- Pressure tube with one closed end for a pneumatic cylinder; 1,500 a year.
- Datum: its inner stop face. The mouth is 168.5 mm ahead.
- A piston with seals for a 25 mm bore runs inside and can strike the stop with 2.6 kN.
- The mouth takes a cover: O-ring 25 x 1.5 on a 2.1 mm neck, then 5.9 mm of M27 x 1, tightened at 20 N m. The barrel's port and needle must then line up with the cover's, within 2°: a moving plate, open only above, passes the closed end.
- Vee brackets grip a 31 mm outside diameter 120 mm ahead.
- Behind the stop: an 11.5 mm cushion sleeve enters 12.5 mm; a floating seal, 15.3 x 2.6, lifts 0.4 mm; a ring, 16.55 x 2.5, is pressed in over it.
- From above: an M5 air port 10° to one side of upright. At 30° to the other, an M6 x 0.5 needle retainer, 4 mm long, with O-ring 5 x 1; its needle tapers from 0.9 to 1.9 mm over 2.5 mm and, when shut, has its tip 7.5 mm below the seat of the retainer's head.
- 10 bar, proof 15 bar; -10 to 60 °C.

A closed end in one piece saves a second thread and gasket. The barrel is turned from drawn 6061-T6 bar, drilled, reamed and honed to 25 H8, then hard-anodised and polished to Ra 0.3 for the piston seal.

The wall is 3 mm. It is thinnest at the gasket seat, 1.6 mm, where 15 bar gives 1.5 x 13.9/1.6 = 13 MPa.

The closed end is 22.5 mm long to hold the cushion. From the stop face come a 16.5 mm ring seat 2.7 mm deep, which sinks the ring by 0.2 mm, a seal pocket 3 mm long, and a 13.5 mm chamber to 15.5 mm depth, 3 mm more than the sleeve needs. A 1.7 mm bypass leads trapped air to the needle's 1.5 mm orifice.

Flats 29 mm across hold the barrel while the cover is tightened. The M27 thread starts at any angle, so the flats are milled in line with the cover's, with the barrel's own cover on at 20 N m, and port and needle are set from them. Barrel and cover then keep one number and stay together. Their M27 threads and the end faces that meet are masked from the anodising: at 1 mm pitch, 0.01 mm more on one face would turn the tight cover by 3.6°, past the 2° allowed. The closed end also has a 14 mm spigot and four M5 holes.

The model, in CadQuery:

```python
"""Barrel. Its z runs forward from the closed end's outer face, so the stop face, the brief's datum, is at z = HEAD_L; y is up."""

import math
import cadquery as cq

BORE = 25
BREAK = 0.3  # broken edges and lead-ins
COARSE = {3: 0.5, 5: 0.8, 6: 1, 8: 1.25}  # ISO 261 pitches
DRILL_POINT = 140
END_CHAMFER = 0.5
BARREL_D = 31
BARREL_L = 191
FLATS_AF, FLATS_L = 29, 11
SPIGOT_D, SPIGOT_H, SPIGOT_PLAY = 14, 2, 0.06
END_M, END_SQUARE = 5, 16.5
END_TAP, END_DRILL = 8.5, 10
HEAD_L = 22.5  # the barrel's closed end
TUBE_M, TUBE_PITCH, TUBE_THREAD_L = 27, 1, 8
GASKET_BORE = 27.8
GASKET_W = 2.1
TUBE_RELIEF_D, TUBE_RELIEF_W, BORE_LEAD = 27.2, 2, 1.5
SPOT_R = 14.7  # spot faces, from the axis
PORT_M, PORT_SPOT_D, PORT_TAP, PORT_ANGLE = 5, 12, 5.5, -10  # M5 x 0.8 air port, for fittings to 10 across flats
REAR_PORT = 10
NEEDLE_SPOT_D, NEEDLE_ANGLE = 9.5, 30
REAR_NEEDLE = 15
CHAMBER_D = 13.5
REAR_CHAMBER = 15.5
RING_D = 16.5
RING_L = 2.5
RING_SEAT = RING_L + 0.2  # sunk, so that it never takes the end stop
SEAL_POCKET_D, SEAL_POCKET = 15.8, RING_SEAT + 3
BYPASS_D, BYPASS_R, ORIFICE_D = 1.7, 9.9, 1.5
VALVE_M = 6
VALVE_PITCH = 0.5
VALVE_TAP = 4.9
VALVE_FLOOR = 6
VALVE_RECESS_D = 6.6
VALVE_RECESS = 1.3


def pair(pitch):
    return [(-pitch / 2, 0), (pitch / 2, 0)]


def four(across, high):
    return [(-across / 2, high / 2), (across / 2, high / 2), (across / 2, -high / 2), (-across / 2, -high / 2)]


def point_length(d):
    return d / 2 / math.tan(math.radians(DRILL_POINT / 2))


END_HOLES = four(END_SQUARE, END_SQUARE)


def round_piece(*points):
    """A round piece about z, from the (diameter, z) corners of its half section."""
    return cq.Workplane("XZ").polyline([(d / 2, z) for d, z in points]).close().revolve(360, (0, 0, 0), (0, 1, 0))


def blind_thread(m, tapped, drilled):
    """A tapped hole, running up from z = 0, that ends in the drill's point."""
    core = m - COARSE[m]
    return round_piece((0, 0), (m + 2 * BREAK, 0), (m, BREAK), (m, tapped), (core, tapped), (core, drilled), (0, drilled + point_length(core)))


def radial(angle, z, r=SPOT_R):
    """A place on the cylinder's side, its z pointing outward."""
    out = cq.Vector(math.sin(math.radians(angle)), math.cos(math.radians(angle)), 0)
    return cq.Location(cq.Plane(origin=out * r + cq.Vector(0, 0, z), xDir=(0, 0, 1), normal=out))


def air_ways(body, stop_z, port_z, needle_z):
    """Port, needle seat and bypass of one end of the cylinder."""
    into_chamber = SPOT_R - CHAMBER_D / 2 + 1
    port_core = PORT_M - COARSE[PORT_M]
    valve_core = VALVE_M - VALVE_PITCH
    port = round_piece(
        (0, 2), (PORT_SPOT_D, 2), (PORT_SPOT_D, 0),
        (PORT_M + 2 * BREAK, 0), (PORT_M, -BREAK), (PORT_M, -PORT_TAP),
        (port_core, -PORT_TAP), (port_core, -into_chamber), (0, -into_chamber),
    )
    needle = round_piece(
        (0, 2), (NEEDLE_SPOT_D, 2), (NEEDLE_SPOT_D, 0),
        (VALVE_RECESS_D + 2 * BREAK, 0), (VALVE_RECESS_D, -BREAK), (VALVE_RECESS_D, -VALVE_RECESS),
        (VALVE_M, -VALVE_RECESS), (VALVE_M, -VALVE_TAP),
        (valve_core, -VALVE_TAP), (valve_core, -VALVE_FLOOR),
        (ORIFICE_D, -VALVE_FLOOR), (ORIFICE_D, -into_chamber), (0, -into_chamber),
    )
    bypass_start = radial(NEEDLE_ANGLE, needle_z, BYPASS_R).toTuple()[0]
    bypass = cq.Workplane("XY", origin=bypass_start).circle(BYPASS_D / 2).extrude(stop_z - needle_z)
    return (
        body.cut(port.val().moved(radial(PORT_ANGLE, port_z)))
        .cut(needle.val().moved(radial(NEEDLE_ANGLE, needle_z)))
        .cut(bypass)
    )


def end_face(body):
    """The spanner flats and the four tapped holes at the closed end of the cylinder."""
    body = body.cut(cq.Workplane("XY").pushPoints(pair(FLATS_AF + BARREL_D)).box(BARREL_D, BARREL_D, 2 * FLATS_L))
    thread = blind_thread(END_M, END_TAP, END_DRILL)
    for x, y in END_HOLES:
        body = body.cut(thread.translate((x, y, 0)))
    return body


END_OUTSIDE = [(SPIGOT_D - SPIGOT_PLAY - 2 * BREAK, SPIGOT_H), (SPIGOT_D - SPIGOT_PLAY, SPIGOT_H - BREAK), (SPIGOT_D - SPIGOT_PLAY, 0), (BARREL_D - 2 * BREAK, 0), (BARREL_D, -BREAK)]
CUSHION_SEAT = [(RING_D, 0), (RING_D, RING_SEAT), (SEAL_POCKET_D, RING_SEAT), (SEAL_POCKET_D, SEAL_POCKET), (CHAMBER_D, SEAL_POCKET)]
TUBE_RELIEF = TUBE_THREAD_L + TUBE_RELIEF_W
BARREL_MOUTH = [(GASKET_BORE + 2 * BREAK, 0), (GASKET_BORE, END_CHAMFER), (GASKET_BORE, GASKET_W), (TUBE_M, GASKET_W + 0.4), (TUBE_M, TUBE_THREAD_L),
                (TUBE_RELIEF_D, TUBE_THREAD_L), (TUBE_RELIEF_D, TUBE_RELIEF), (TUBE_M - TUBE_PITCH, TUBE_RELIEF), (BORE, TUBE_RELIEF + BORE_LEAD)]

floor = HEAD_L - REAR_CHAMBER
barrel = round_piece((0, -SPIGOT_H), *[(d, -z) for d, z in END_OUTSIDE], (BARREL_D, BARREL_L - BREAK), (BARREL_D - 2 * BREAK, BARREL_L), (0, BARREL_L))
barrel = barrel.cut(
    round_piece((0, BARREL_L), *[(d, BARREL_L - z) for d, z in BARREL_MOUTH], (BORE, HEAD_L), *[(d, HEAD_L - z) for d, z in CUSHION_SEAT],
                (CHAMBER_D, floor), (0, floor - point_length(CHAMBER_D)))
)
barrel = end_face(barrel)
barrel = air_ways(barrel, HEAD_L, REAR_PORT, REAR_NEEDLE)

result = barrel
```
